Hold a small steel gear at its height on a fixed 2 mm pin. The pin stands in a steel plate, and the gear's lower face runs 5.5 mm above that plate. The gear turns and the plate doesn't, so this part rubs on at least one of them. Leave about 0.2 mm of end play under the gear.

The axial load is only the weight of about 10 grams and some friction. Another gear wheel, between 1.1 and 4.7 mm above the plate, passes within 3.1 mm of the pin's axis. The space is greased, and assembly is by hand, so a part that can be put in wrongly will be. We need 100,000 a year.

With hardly any load, this is a question of clean end faces and low friction. Moulded acetal gives both and runs against steel with little grease.

The length is 5.3 mm, which leaves the 0.2 mm of play. The bore is 2.2 mm, loose on the pin. An outside of 4.4 mm keeps 0.9 mm from the passing wheel and leaves a 1.1 mm wall.

A gate mark on an end face would eat up the play. The mould therefore parts round the middle, and the gate enters the side there. The outside tapers by 1 degree toward both ends, so the spacer is symmetrical and goes on either way up.

CAD program (build123d, mm):

```python
"""Long spacer."""

import math
from build123d import *

DRAFT = 1
FLANGE_T = 1
END_PLAY = 0.1
SECTOR_DEPTH = 2.9
SECTOR_W = 6
GEAR_END = SECTOR_DEPTH + SECTOR_W
PLATE_DEPTH, PLATE_T = GEAR_END + END_PLAY + FLANGE_T, 2
PLATE_TOP = PLATE_DEPTH + PLATE_T
SECOND_DEPTH = 17.5
SPACER_D = 4.4
SPACER_BORE = 2.2
LONG_SPACER_L = SECOND_DEPTH - 2 * END_PLAY - PLATE_TOP


def turned(profile):
    """The half section [(r, z), ...] of a round piece."""
    with BuildSketch(Plane.XZ) as half:
        Polygon(*profile, align=None)
    return half.sketch


def drafted(d, height):
    """The diameter of a moulded round at that height over its root."""
    return d - 2 * height * math.tan(math.radians(DRAFT))


length = LONG_SPACER_L

bore, end = SPACER_BORE / 2, drafted(SPACER_D, length / 2) / 2
with BuildPart() as part:
    revolve(turned([(bore, 0), (end, 0), (SPACER_D / 2, length / 2), (end, length), (bore, length)]))

result = part.part
```
